The outer half of a curved rail's cover, on a robot whose sides show no screws. Datum: arch centre, angles forward of upright, heights outward from the seam.

- Inner half: outline 38 either side of R354.8, round about the pivot at 3.7°, square at 93.6°; rebate 2 deep, its lip 1.15 thick.
- Rib face at −15.2, with M3 threads at R339/13°, R333/72° and R373/90°. The body hides the last two. A 2.9 tapping screw arrives from behind at R331/42° and reaches 11 past the rib.
- The body's opening stands at +12.6.
- A pivot hub with a 46 flange is put in from outside, and a cable coupler beside it must stay reachable.
- A removable cover closes that place: 25.6 either side of the pivot, reaching 69.3 down the rail. Its hooks, 6 wide, sit at 6 and 38 down, ±23.5 across, and catch 8 below its seat.
- Hand loads only. Make 1,000 yearly.

No screw should show on the outer face, and that settles the layout. One screw sits under the removable cover and two where the body hides them. The fourth comes from behind into a blind boss whose hole ends 4.5 short of the outer face.

The part is injection-moulded ABS with 2.5 walls, 12 high, so it clears the body's opening by 0.6. Its wells run back 15.2 past the seam to stand on the rib. The hole at 13° is round and locates the cap; the two far ones are slots, so shrinkage does not strain it.

A tongue 1.1 thick and 1.8 high enters the other half's rebate.

The removable cover sits in a recess 3 deep. Inside it a window 47.1 wide lets the 46 flange through, and one corner of the floor stays for the screw. Short walls at the window's edge end 8.15 below the seat, where the hooks catch. They are open below, so they need no slide.

The model, in CadQuery:

```python
"""Left rail cap. The origin is the arch centre, with z outward from the seam; +y points 60 degrees forward of upright."""

from math import atan2, cos, degrees, dist, radians, sin, tan
import cadquery as cq

PLATE = 4.76
WALL = 2.5
DRAFT = 1
LAP, LAP_W = 2, 1.2  # lap joint between two half shells
WELL_D, WELL_WALL, WELL_FLOOR, SLOT_PLAY = 6.6, 1.6, 3, 1.8  # a screw's well in a moulding
BOSS_D = 6
PILOT = 2.3
CLEAR_3 = 3.4
SNAP_W = 6
SNAP_L = 8
SNAP_PLAY = 0.05
CATCH_T = 1.4
ARCH_CENTRE, ARCH_MID = (136, 130), 60  # places on the arch: radius, degrees forward of upright
FOLD = (113, 484)  # y and z of the fold axis
RAIL_R = dist(ARCH_CENTRE, FOLD)
RAIL_HEAD = degrees(atan2(ARCH_CENTRE[0] - FOLD[0], FOLD[1] - ARCH_CENTRE[1]))
RAIL_FOOT, RAIL_HALF = 93.6, 38
RAIL_SEAM_X = 112
RAIL_OUT_X = 124
INSET_HALF = 26
INSET_END = 15
INSET_DEEP = 3
INSET_HOOK_X, INSET_HOOK_Y = (6, 38), 23.5  # the inset shuts a window over the pivot hub and the loom's coupler
RIB_X = 92
CAP_SCREWS = [(339, 13), (333, 72), (373, 90)]  # the first under the removable cover, the others behind the body
CAP_MID_SCREW = (331, 42)


def polar(r, angle, about=(0, 0)):
    return (about[0] + r * cos(radians(angle)), about[1] + r * sin(radians(angle)))


def heading(a, b):
    return degrees(atan2(b[1] - a[1], b[0] - a[0]))


def arch(r, angle):
    return polar(r, 90 + angle - ARCH_MID)


FOLD_ON_ARCH = arch(RAIL_R, RAIL_HEAD)


def prism(outline, z0, z1, draft=DRAFT):
    """A drafted block that narrows from z0 down to z1."""
    return outline.extrude(z0 - z1, taper=draft).mirror("XY", (0, 0, 0)).translate((0, 0, z0))


def pegs(points, d, z0, z1, draft=DRAFT):
    """Drafted bosses or bores, d across at z0 and wider toward z1."""
    wide = d + 2 * abs(z1 - z0) * tan(radians(draft))
    low, high = (d, wide) if z1 > z0 else (wide, d)
    cone = cq.Solid.makeCone(low / 2, high / 2, abs(z1 - z0))
    return (
        cq.Workplane(origin=(0, 0, min(z0, z1)))
        .pushPoints(points)
        .eachpoint(lambda loc: cone.moved(loc), True, combine=True)
    )


def bores(points, d, z0, z1):
    return cq.Workplane(origin=(0, 0, z0)).pushPoints(points).circle(d / 2).extrude(z1 - z0)


def slots(points, d, toward, z0, z1):
    """Holes drawn out toward a point, for the scatter of a large moulding's shrinkage."""
    holes = cq.Workplane(origin=(0, 0, z0))
    for at in points:
        holes = holes.moveTo(*at).slot2D(SLOT_PLAY + d, d, heading(at, toward))
    return holes.extrude(z1 - z0)


def pilots(points, mouth, end):
    """Drafted holes for tapping screws."""
    return pegs(points, PILOT - 2 * abs(end - mouth) * tan(radians(0.55)), end, mouth, 0.55)


INSET_L, INSET_TURN = dist(FOLD_ON_ARCH, arch(RAIL_R, INSET_END)), heading(FOLD_ON_ARCH, arch(RAIL_R, INSET_END))
INSET_ON_ARCH = cq.Plane((*FOLD_ON_ARCH, 0), (*polar(1, INSET_TURN), 0), (0, 0, 1))


def snap_catches(seat):
    """The walls under a cover's seat that its barbs go behind; the window trims their faces."""
    y = INSET_HOOK_Y + CATCH_T / 2 - 0.2
    places = [(x, side * y) for side in (1, -1) for x in INSET_HOOK_X]
    outline = cq.Workplane(INSET_ON_ARCH).pushPoints(places).rect(SNAP_W, CATCH_T + 0.4)
    return prism(outline, seat - 1, seat - SNAP_L - 0.15)


def arch_band(half, end, z=0):
    """A band along the arch, round about the fold axis and square at its other end."""
    outer, inner, middle = RAIL_R + half, RAIL_R - half, (RAIL_HEAD + end) / 2
    return (
        cq.Workplane(origin=(0, 0, z))
        .moveTo(*arch(outer, RAIL_HEAD))
        .threePointArc(arch(outer, middle), arch(outer, end))
        .lineTo(*arch(inner, end))
        .threePointArc(arch(inner, middle), arch(inner, RAIL_HEAD))
        .threePointArc(polar(half, RAIL_HEAD - ARCH_MID, FOLD_ON_ARCH), arch(outer, RAIL_HEAD))
        .close()
    )


def inset_outline(grow=0):
    """About the fold axis, with x down the rail."""
    half, length, r = INSET_HALF + grow, INSET_L + grow, 13 + grow
    return (
        cq.Workplane(INSET_ON_ARCH)
        .moveTo(0, -half)
        .lineTo(length - r, -half)
        .tangentArcPoint((length, r - half), relative=False)
        .lineTo(length, half - r)
        .tangentArcPoint((length - r, half), relative=False)
        .lineTo(0, half)
        .threePointArc((-half, 0), (0, -half))
        .close()
    )


def inset_window(z, grow=0):
    half = INSET_HOOK_Y + SNAP_PLAY + grow
    length, r = INSET_L + half - INSET_HALF, 13 + half - INSET_HALF
    # a corner stays for the cap's screw
    corner_x, corner_y, corner_r = INSET_L - 46 / 2 + grow, INSET_HALF - 40 / 2 + grow, 8 - grow
    return (
        cq.Workplane(INSET_ON_ARCH)
        .workplane(offset=z)
        .moveTo(0, -half)
        .lineTo(length - r, -half)
        .tangentArcPoint((length, r - half), relative=False)
        .lineTo(length, corner_y)
        .lineTo(corner_x + corner_r, corner_y)
        .tangentArcPoint((corner_x, corner_y + corner_r), relative=False)
        .lineTo(corner_x, half)
        .lineTo(0, half)
        .threePointArc((-half, 0), (0, -half))
        .close()
    )


def snap_opening(seat):
    """The window under the seat, wider toward its lower end."""
    deep = SNAP_L + 1
    low, high = inset_window(seat - deep, deep * tan(radians(DRAFT))), inset_window(seat)
    return cq.Workplane(obj=cq.Solid.makeLoft([low.val(), high.val()], True))


def rail_outline(inset=0, z=0):
    return arch_band(RAIL_HALF - inset, RAIL_FOOT - degrees(inset / RAIL_R), z)


def rail_body(inset, deep, edge):
    """One drafted half of a rail, or the room in it."""
    low, high = rail_outline(inset), rail_outline(inset + deep * tan(radians(DRAFT)), deep)
    body = cq.Workplane(obj=cq.Solid.makeLoft([low.val(), high.val()], True))
    return body.faces(">Z").edges().fillet(edge)


def lap_ring(outer, inner, z0, z1):
    return rail_outline(outer, z0).extrude(z1 - z0).cut(rail_outline(inner, z0).extrude(z1 - z0))


CAP_DEEP, CAP_FOOT = RAIL_OUT_X - RAIL_SEAM_X, RIB_X + PLATE - RAIL_SEAM_X
CAP_WELLS = [arch(*p) for p in CAP_SCREWS]


def well_bosses(points, foot, top, d=WELL_D):
    return pegs(points, d + 2 * WELL_WALL, foot, top)


def well_bores(points, foot, top, d=WELL_D):
    return pegs(points, d, foot + WELL_FLOOR, top + 1)


def rail_cap_skin():
    recess = prism(inset_outline(1.5), CAP_DEEP + 1, CAP_DEEP - INSET_DEEP, draft=20)
    return rail_body(0, CAP_DEEP, 4.5).cut(recess)


def make_left_rail_cap():
    roof, seat = CAP_DEEP - WALL, CAP_DEEP - INSET_DEEP
    room = rail_body(WALL, roof, 2).cut(prism(inset_outline(3.5), roof + 1, roof - INSET_DEEP, draft=20))
    return (
        rail_cap_skin()
        .cut(room)
        .union(snap_catches(seat))
        .cut(snap_opening(seat))
        .union(lap_ring(WALL - LAP_W + 0.05, WALL - 0.05, -LAP + 0.2, 0))
        .union(well_bosses(CAP_WELLS[:1], CAP_FOOT, roof - INSET_DEEP + 1))
        .union(well_bosses(CAP_WELLS[1:], CAP_FOOT, roof + 1, WELL_D + SLOT_PLAY))
        .cut(well_bores(CAP_WELLS[:1], CAP_FOOT, CAP_DEEP))
        .cut(well_bores(CAP_WELLS[1:], CAP_FOOT, CAP_DEEP, WELL_D + SLOT_PLAY))
        .cut(bores(CAP_WELLS[:1], CLEAR_3, CAP_FOOT, CAP_FOOT + WELL_FLOOR))
        .cut(slots(CAP_WELLS[1:], CLEAR_3, CAP_WELLS[0], CAP_FOOT, CAP_FOOT + WELL_FLOOR))
        .union(pegs([arch(*CAP_MID_SCREW)], BOSS_D - 0.4, CAP_FOOT, roof + 1, 0.6))
        .cut(pilots([arch(*CAP_MID_SCREW)], CAP_FOOT, roof - 2))
    )


result = make_left_rail_cap()
```
